Three small belt drives in a robot arm each have a 20-tooth motor pulley. The pulley has a fixed rim on its motor side only, since its teeth are cut from the open end. A separate part must keep the belt from walking off there.
- Seat: a plain boss 11 mm in diameter, standing 1 mm beyond the teeth. The motor shaft ends level with it.
- Teeth: 18.3 mm over the tips, 7 mm wide.
- Belt: 6 mm wide, its back running at 20.6 mm diameter.
- Load: only the belt's light side drift, at up to 5,000 rpm.
- It stays on for the life of the pulley.
- Needed: 150 a year.

With so little load this can be a plain ring, laser-cut from 1 mm aluminium 5052 sheet. Turning it would cost more and gain nothing.

Its outside is 22 mm, which stands 0.7 mm above the back of the belt all round, so the belt can't climb over it. The bore is 11.1 mm. On the 11 mm boss that leaves 0.05 mm a side, a film that adhesive fills well, and the boss still centres the ring. One millimetre of thickness brings it flush with the end of the boss and the shaft.

The model, in CadQuery:

```python
"""Pulley flange."""

import cadquery as cq

PULLEY_FLANGE = (22, 11.1, 1)

result = (
    cq.Workplane("XY")
    .circle(PULLEY_FLANGE[0] / 2)
    .circle(PULLEY_FLANGE[1] / 2)
    .extrude(PULLEY_FLANGE[2])
)
```
